- Tilting plate of a servo camera mount. Datum: tilt axis = y, from the yoke's middle; z toward the view; x down when upright.
- Camera: 28 to 30 mm square, 9.4 mm deep, 30 g, fitted without tools; its cable leaves at the lower edge.
- Servo, moving with the plate: shaft on the axis toward −y; body x −16.6 to 5.9, up to 12.5 mm wide. Tabs rest at y −2.5, with holes at x −19.25 and 8.55; 2 × 6.5 mm tapping screws are driven toward +y with 25 N.
- Yoke arms: inner faces at y −15 and 14.1, tips of 4.9 mm radius round the axis. A 4 mm pin stands on the +y arm, from a shoulder at y 16.9 to y 19.
- Travel: 80° up, 70° down, all within 39 mm of the axis.
- An obstacle at the far edge meets 0.16 N m.
- 100,000 a year.

The plate's back lies 6.5 mm from the axis, which leaves at least 0.15 mm over the widest servo. Below the axis the plate narrows to y −12.3 to 13.6, so its foot swings between the arms.

Two clips lean in to 27.4 mm, press on the camera's sides and hook over its front; low stops limit it above and below. PA6 is tough enough for the clips, but relaxes while they stay bent, so their grip fades with time. The hooks and stops still keep the camera in, with up to 2.4 mm of play between the stops for the smallest. A barbed fork guides the cable.

The servo's tabs rest on two posts 2.4 mm thick, thickening toward rounded roots. Driving a screw loads the lower one most: 25 N × 5.7 mm / 4.2 mm³ = 34 MPa, so it needs backing during assembly.

An ear outside the +y arm turns on the pin in a 4.3 mm hole. A ramp on its inner face lets it spring over the pin's end.

The piece is injection moulded. Slots through the plate let straight steel form the hooks' undersides. The holes in posts and ear lie across the draw and need side cores.

CAD program (build123d, mm):

```python
"""Platform."""

from math import acos, cos, radians, sin, tan
from build123d import *

DRAFT = 0.5
SLOPE = tan(radians(DRAFT))
LEAD_IN = 0.3
MARK = 0.1  # the step that an ejector or a side core leaves on a face
SERVO_L = 22.5
SHAFT_TO_END = 5.9
SERVO_MID = SERVO_L / 2 - SHAFT_TO_END
TAB_Z = 16
SERVO_H = 30.9
TAB_PITCH = 27.8
HORN_T = 1.6
HORN_FLOOR = 0.7
HORN_RECESS = 0.9
HORN_REACH = SERVO_H + HORN_FLOOR + HORN_RECESS  # servo's bottom to the horn's outer face
SCREW_PILOT = 1.6
HORN_ARM_OUT = 17.4
PIN_ARM_OUT = 16.3
PIVOT_D = 4
SHOULDER_H = 0.6
PIVOT_PLAY = 0.3
END_PLAY = 0.4
TILT_SERVO_Y = HORN_REACH - HORN_ARM_OUT - HORN_T
PLATE_BACK, PLATE_T = 6.5, 1.8
PLATE_FACE = PLATE_BACK + PLATE_T
PLATE_TOP, PLATE_FOOT, PLATE_HALF, PLATE_CORNER, PLATE_EDGE = -28, 10, 17.4, 8, 0.3
WAIST_X, FOOT_HORN_SIDE, FOOT_PIN_SIDE, FOOT_CORNER = -0.8, -12.3, 13.6, 1.8
SEAT, CLIP_GAP = 30.4, 27.4  # a bare board needs its user's own foam tape under it
CLIP_X, CLIP_W, CLIP_T, CLIP_H, CLIP_ROOT, CLIP_LEAN = -11.2, 14.2, 1.1, 12.2, 0.6, 0.8
HOOK_H, HOOK_LAND, HOOK_REACH, HOOK_TIP, SLOT_W = 2.6, 0.3, 0.6, 0.5, 3.8
TOP_STOP_W, FOOT_STOP_W, STOP_T, STOP_H = 14.2, 6.5, 1.2, 3.2
STOP_REACH = (SEAT + STOP_T) / 2
TOP_STOP_X, FOOT_STOP_X = CLIP_X - STOP_REACH, CLIP_X + STOP_REACH
LEAD_SLOT_Y, LEAD_SLOT_W, LEAD_SLOT_DEPTH = 8.9, 4.8, 3.7
PRONG_T, PRONG_W, PRONG_H, PRONG_BARB = 1.5, 2.4, 4.6, 0.9
PRONG_X = PLATE_FOOT - PRONG_W / 2 - 0.7
POST_T, POST_R, POST_FOOT = 2.4, 2.2, -26  # a tab screw's point passes through, so that full thread takes the whole post
POST_DRAFT, POST_ROOT = 2, 0.8
POST_FACE = TILT_SERVO_Y - TAB_Z
TAB_HOLES = [-SERVO_MID - TAB_PITCH / 2, -SERVO_MID + TAB_PITCH / 2]
PLATE_EJECTOR_D = 5
PLATE_EJECTOR = (-23, 10.2)
POST_MARK_L, EAR_MARK, EAR_MARK_AT = 7, (5.5, 5), (-0.5, 10.5)
EAR_IN, EAR_T, EAR_R, EAR_ROOT, EAR_FLARE = PIN_ARM_OUT + SHOULDER_H + END_PLAY, 2, 4.2, -14.8, 4
EAR_RAMP = 1.3
UP = (Align.CENTER, Align.CENTER, Align.MIN)
DOWN = (Align.CENTER, Align.CENTER, Align.MAX)


def level(z):
    return Plane.XY.offset(z)


def across(y):
    """A sketch plane (x, z) at y, facing -y."""
    return Plane.XZ.offset(-y)


def polar(radius, angle):
    return radius * cos(angle), radius * sin(angle)


def corners(sketch, *spots):
    """The corners of a sketch that lie nearest to these spots."""
    return [sketch.vertices().sort_by_distance((*spot, 0))[0] for spot in spots]


def plate_outline():
    ear_out, lead_in, lead_out = EAR_IN + EAR_T, LEAD_SLOT_Y - LEAD_SLOT_W / 2, LEAD_SLOT_Y + LEAD_SLOT_W / 2
    top = [(PLATE_TOP, PLATE_HALF), (PLATE_TOP, -PLATE_HALF)]
    waist = [(WAIST_X, -PLATE_HALF), (WAIST_X, FOOT_HORN_SIDE)]
    foot = [(PLATE_FOOT, FOOT_HORN_SIDE), (PLATE_FOOT, FOOT_PIN_SIDE)]
    slot = [(PLATE_FOOT, lead_in), (PLATE_FOOT - LEAD_SLOT_DEPTH, lead_in), (PLATE_FOOT - LEAD_SLOT_DEPTH, lead_out), (PLATE_FOOT, lead_out)]
    ear = [(WAIST_X, FOOT_PIN_SIDE), (WAIST_X, ear_out), (EAR_ROOT, ear_out), (EAR_ROOT - EAR_FLARE, PLATE_HALF)]
    with BuildSketch() as plate:
        Polygon(*top, *waist, foot[0], *slot, foot[1], *ear, align=None)
        fillet(corners(plate, *top), PLATE_CORNER)
        fillet(corners(plate, foot[0]), FOOT_CORNER)
        fillet(corners(plate, *waist, foot[1], ear[0]), FOOT_CORNER / 2)
        fillet(corners(plate, ear[3]), EAR_FLARE)
    return plate.sketch


def clip_slots():
    """The room under each hook, open through the plate so that the hook draws straight."""
    with BuildPart() as slots:
        with BuildSketch(level(PLATE_BACK)):
            with Locations(*[(CLIP_X, way * (SEAT - SLOT_W) / 2) for way in (-1, 1)]):
                Rectangle(CLIP_W + 2 * PLATE_T * SLOPE, SLOT_W + 2 * PLATE_T * SLOPE)
        extrude(amount=PLATE_T + CLIP_H - HOOK_H, taper=DRAFT)
        # the clips lean in and press on the camera's sides
        with BuildSketch(Plane.YZ.offset(CLIP_X)):
            hook = PLATE_FACE + CLIP_H - HOOK_H
            Polygon((SEAT / 2, PLATE_FACE), (SEAT, PLATE_FACE), (SEAT, hook), (CLIP_GAP / 2, hook), align=None)
            mirror(about=Plane.YZ)
        extrude(amount=CLIP_W, both=True, mode=Mode.SUBTRACT)
    return slots.part


def clip():
    """The hooked clip on the ear's side."""
    inner, top = CLIP_GAP / 2, PLATE_FACE + CLIP_H
    root, hook = SEAT / 2 + CLIP_T, top - HOOK_H
    outer = root - CLIP_LEAN
    with BuildPart() as arm:
        with BuildSketch(Plane.YZ.offset(CLIP_X)):
            Polygon((inner - HOOK_REACH, PLATE_FACE), (root + CLIP_ROOT, PLATE_FACE), (root, PLATE_FACE + 2 * CLIP_ROOT), (outer, top),
                    (outer - HOOK_TIP, top), (inner - HOOK_REACH, hook + HOOK_LAND), align=None)
        extrude(amount=CLIP_W, both=True)
        with BuildSketch(level(PLATE_FACE)):
            with Locations((CLIP_X, inner)):
                Rectangle(CLIP_W, 2 * SLOT_W)
        extrude(amount=CLIP_H + 1, taper=DRAFT, mode=Mode.INTERSECT)
    return arm.part


def lead_gap():
    """The room between the prongs of the lead clamp, under their barbs."""
    with BuildPart() as gap:
        with BuildSketch(level(PLATE_FACE)):
            with Locations((PRONG_X, LEAD_SLOT_Y)):
                Rectangle(PRONG_W + 0.6, LEAD_SLOT_W)
        extrude(amount=PRONG_H - 2 * PRONG_BARB, taper=2 * DRAFT)
    return gap.part


def lead_clamp():
    """Barbed fork that guides the camera's own cable through the plate's edge."""
    inner, top = LEAD_SLOT_W / 2, PLATE_FACE + PRONG_H
    with BuildPart() as clamp:
        with BuildSketch(Plane.YZ.offset(PRONG_X)):
            with Locations((LEAD_SLOT_Y, 0)):
                for way in (-1, 1):
                    side = [(inner - PRONG_BARB, PLATE_FACE), (inner + PRONG_T, PLATE_FACE), (inner + PRONG_T - 0.1, top - 0.4), (inner + PRONG_T - 0.5, top),
                            (inner, top), (inner - PRONG_BARB, top - PRONG_BARB)]
                    Polygon(*[(way * y, z) for y, z in side][::way], align=None)
        extrude(amount=PRONG_W, both=True)
        with BuildSketch(level(PLATE_FACE)):
            with Locations((PRONG_X, LEAD_SLOT_Y)):
                Rectangle(PRONG_W, 2 * LEAD_SLOT_W)
        extrude(amount=PRONG_H + 1, taper=2 * DRAFT, mode=Mode.INTERSECT)
        add(lead_gap(), mode=Mode.SUBTRACT)
    return clamp.part


def lug(x, radius, root_from, root_to):
    """A lug on the plate's back: a round tip about (x, 0), with tangents to the two ends of its root."""
    def touch(root, way):
        reach = Vector(root - x, PLATE_BACK)
        along, out = polar(radius, acos(reach.X / reach.length) + way * acos(radius / reach.length))
        return x + along, out
    start, end = touch(root_from, 1), touch(root_to, -1)
    with BuildSketch() as outline:
        with BuildLine():
            Polyline(end, (root_to, PLATE_BACK), (root_from, PLATE_BACK), start)
            ThreePointArc(start, (x, -radius), end)
        make_face()
    return outline.sketch


def post_section(front=POST_FACE, low=-POST_R):
    """A post seen edge on (y, z): the servo's tab lies on its front, and its back thickens into a rounded root."""
    def back(z):
        return POST_FACE + POST_T + (z + POST_R) * tan(radians(POST_DRAFT)), z
    root = back(PLATE_BACK)
    with BuildSketch() as section:
        with BuildLine():
            side = Polyline((root[0] + POST_ROOT, PLATE_BACK), (front, PLATE_BACK), (front, low), back(low), back(PLATE_BACK - POST_ROOT))
            RadiusArc(side @ 1, side @ 0, 1.5 * POST_ROOT)
        make_face()
    return section.sketch


def servo_posts():
    """The servo's case lies between the two posts, and its tabs on them."""
    upper, lower = TAB_HOLES
    with BuildPart() as posts:
        with BuildSketch(across(POST_FACE + POST_T / 2)):
            add(lug(upper, POST_R, POST_FOOT, upper + POST_R))
            add(lug(lower, POST_R, lower - POST_R, PLATE_FOOT - PLATE_EDGE))
        extrude(amount=2 * POST_T, both=True)
        with BuildSketch(Plane.YZ):
            add(post_section())
        extrude(amount=-PLATE_TOP, both=True, mode=Mode.INTERSECT)
        with BuildSketch(across(POST_FACE)):
            with Locations(*[(x, 0) for x in TAB_HOLES]):
                Circle(SCREW_PILOT / 2)
        extrude(amount=-2 * POST_T, mode=Mode.SUBTRACT)
        with Locations(across(POST_FACE)):
            with Locations(*[(x, 0) for x in TAB_HOLES]):
                Cone(SCREW_PILOT / 2 - 0.1, SCREW_PILOT / 2 - 0.1 + LEAD_IN, LEAD_IN, align=DOWN, mode=Mode.SUBTRACT)
    return posts.part


def ear_ramp():
    """Bevel inside the ear, on the side that bears no weight. The pivot pin slides up it and snaps into the hole."""
    reach = EAR_R + 1
    with BuildPart() as ramp:
        with BuildSketch(Plane((0, EAR_IN, 0), x_dir=(1, 0, 0), z_dir=(0, -SLOPE, 1))):
            Polygon((0, 0), (0, -1), (reach, -1), (reach, EAR_RAMP * reach / EAR_R), align=None)
        extrude(amount=PLATE_BACK - 0.1, both=True)
    return ramp.part


def ear():
    with BuildPart() as wing:
        with BuildSketch(across(EAR_IN + EAR_T)):
            add(lug(0, EAR_R, EAR_ROOT, EAR_R))
            Polygon((WAIST_X, 0), (2 * EAR_R, 0), (2 * EAR_R, PLATE_BACK), (WAIST_X, PLATE_BACK), align=None, mode=Mode.SUBTRACT)
            Circle(EAR_R)
            Polygon((WAIST_X, 0), (EAR_R / 2, EAR_R * cos(radians(30))), (WAIST_X, PLATE_BACK - 0.5), align=None)
            Circle((PIVOT_D + PIVOT_PLAY) / 2, mode=Mode.SUBTRACT)
        extrude(amount=EAR_T + 1)
        with BuildSketch(Plane.YZ):
            Polygon((EAR_IN + EAR_R * SLOPE, -EAR_R), (EAR_IN + EAR_T, -EAR_R), (EAR_IN + EAR_T, PLATE_BACK), (EAR_IN - PLATE_BACK * SLOPE, PLATE_BACK), align=None)
        extrude(amount=-PLATE_TOP, both=True, mode=Mode.INTERSECT)
        add(ear_ramp(), mode=Mode.SUBTRACT)
    return wing.part


with BuildPart() as platform:
    with BuildSketch(level(PLATE_BACK)):
        add(plate_outline())
    extrude(amount=PLATE_T)
    rim = platform.edges().filter_by(Plane.XY)
    fillet([e for e in rim if e.center().X < EAR_ROOT or e.center().Y < LEAD_SLOT_Y - LEAD_SLOT_W / 2 - 0.1], PLATE_EDGE)
    with Locations((*PLATE_EJECTOR, PLATE_BACK)):
        Cylinder(PLATE_EJECTOR_D / 2, MARK, align=UP, mode=Mode.SUBTRACT)
    # the side cores' marks
    with BuildSketch(level(PLATE_BACK)):
        for start, end in ((POST_FOOT, TAB_HOLES[0] + POST_R), (TAB_HOLES[1] - POST_R, PLATE_FOOT - PLATE_EDGE)):
            with Locations((start, POST_FACE)):
                Rectangle(end - start, POST_MARK_L, align=(Align.MIN, Align.MAX))
        with Locations(EAR_MARK_AT):
            Rectangle(*EAR_MARK)
    extrude(amount=-MARK)
    # low stops between which the camera lies
    with BuildSketch(level(PLATE_FACE)):
        with Locations((TOP_STOP_X, 0)):
            Rectangle(STOP_T, TOP_STOP_W)
        with Locations((FOOT_STOP_X, 0)):
            Rectangle(STOP_T, FOOT_STOP_W)
    extrude(amount=STOP_H, taper=2 * DRAFT)
    fillet(platform.edges().group_by(Axis.Z)[-1].filter_by(Axis.Y), PLATE_EDGE)
    add(clip())
    add(mirror(clip(), about=Plane.XZ, mode=Mode.PRIVATE))
    add(clip_slots(), mode=Mode.SUBTRACT)
    add(lead_clamp())
    add(servo_posts())
    add(ear())

result = platform.part
```
